This base holds a battery pack in a host's bay; the two together weigh 170 g. Measured from the host's M3 threaded hole on the centre line, the flat floor is 51 mm wide and runs 117 mm forward to a wall, in which a floor-level recess is 20.5 mm wide, 7 mm deep and 2.6 mm high; behind the hole only the middle 17 mm is free at floor level, for 7 mm, so the pack is tilted in from above. Four self-clinching M3 standoffs, which need 4.22 mm holes in sheet of at least 1 mm, sit 16 mm either side of centre, 11.25 and 98.75 mm ahead of the hole, and the pack's underside is 2.6 mm above the floor. A plug pushes rearward with 80 N, 10.3 mm above the floor, and shock lifts with 50 N, 55 mm ahead of the hole. The base stays under 70 g; 50,000 are needed a year.

The base must hook into the recess, take one screw and accept clinched standoffs. Galvanised steel, 1.2 mm thick, does this at about 56 g, and 50,000 a year pays for a progressive die.

The plate is 50.5 x 115 mm. Its front tab, 20 mm wide and 7.2 mm long, is stepped up 1.3 mm so that its top is at 2.5 mm, 0.1 mm under the recess's roof. Left flat, it could lift 1.4 mm. The step has 1.5 mm inside bends.

Under shock the tab takes about 50 x 55 / 123 = 22 N. The plate bends most at the front standoffs, 24.5 mm behind the tab's tip: 22 x 24.5 / (42 x 1.2² / 6) = 53 MPa, low for this steel.

At the rear a 14 mm wide ear fits the narrow space. Its 3.4 mm hole clears the M3 screw, and the plug's push bears 80 / (3 x 1.2) = 22 MPa on it. The outer corners are rounded for handling.

The model, in CadQuery:

```python
"""Carrier. Y runs rearward from the plate's front edge, so the host's hole is at Y = 116; Z runs up from the floor."""

from math import radians, tan
import cadquery as cq

CARRIER_W, CARRIER_L, CARRIER_T, CARRIER_R = 50.5, 115, 1.2, 3
TONGUE_W, TONGUE_L, TONGUE_R, TONGUE_ROOT_R = 20, 7.2, 2, 0.6
JOGGLE_AT, JOGGLE_RISE, JOGGLE_ANGLE, JOGGLE_R = 1.5, 1.3, 32, 1.5
EAR_W, EAR_END, EAR_R, EAR_HOLE_Y, EAR_HOLE_D = 14, 122, 3, 116, 3.4  # ISO 273 clearance hole
CELL_Y, SCREW_DX, SCREW_DY = 61, 32, 87.5  # the pack's cells are centred midway between the standoffs
SCREW_XY = [(i * SCREW_DX / 2, CELL_Y + j * SCREW_DY / 2) for j in (-1, 1) for i in (-1, 1)]
CLINCH_HOLE_D = 4.22
JOGGLE_END = JOGGLE_AT + JOGGLE_RISE / tan(radians(JOGGLE_ANGLE))


def round_edges(body, edges):
    """Fillet the edges whose midpoints and radii are given."""
    for midpoint, r in edges:
        body = body.edges(cq.selectors.NearestToPointSelector(midpoint)).fillet(r)
    return body


def bent_sheet(width):
    """The joggled sheet, bent to the inside radius JOGGLE_R."""
    miter = CARRIER_T / 2 * tan(radians(JOGGLE_ANGLE / 2))
    top = JOGGLE_RISE + CARRIER_T
    inside, outside = JOGGLE_R, JOGGLE_R + CARRIER_T
    bends = [
        (-JOGGLE_END - miter, JOGGLE_RISE, inside),
        (-JOGGLE_AT - miter, 0, outside),
        (-JOGGLE_AT + miter, CARRIER_T, inside),
        (-JOGGLE_END + miter, top, outside),
    ]
    points = [(y, z) for y, z, r in bends]
    section = [(-TONGUE_L, JOGGLE_RISE), *points[:2], (EAR_END, 0),
               (EAR_END, CARRIER_T), *points[2:], (-TONGUE_L, top)]
    sheet = cq.Workplane("YZ").polyline(section).close().extrude(width / 2, both=True)
    return round_edges(sheet, [((0, y, z), r) for y, z, r in bends])


def rounded_outline(corners, height):
    """A symmetric block from the (x, y, radius) of its right half, listed upward."""
    corners = corners + [(-x, y, r) for x, y, r in reversed(corners)]
    block = cq.Workplane("XY").polyline([c[:2] for c in corners]).close().extrude(height)
    return round_edges(block, [((x, y, height / 2), r) for x, y, r in corners])


half, tongue, ear = CARRIER_W / 2, TONGUE_W / 2, EAR_W / 2
outline = rounded_outline(
    [(tongue, -TONGUE_L, TONGUE_R), (tongue, 0, TONGUE_ROOT_R), (half, 0, CARRIER_R),
     (half, CARRIER_L, CARRIER_R), (ear, CARRIER_L, EAR_R), (ear, EAR_END, EAR_R)],
    JOGGLE_RISE + CARRIER_T,
)
clinch_holes = cq.Workplane("XY").pushPoints(SCREW_XY).circle(CLINCH_HOLE_D / 2).extrude(CARRIER_T)
ear_hole = cq.Workplane("XY").center(0, EAR_HOLE_Y).circle(EAR_HOLE_D / 2).extrude(CARRIER_T)

result = bent_sheet(CARRIER_W).intersect(outline).cut(clinch_holes).cut(ear_hole)
```
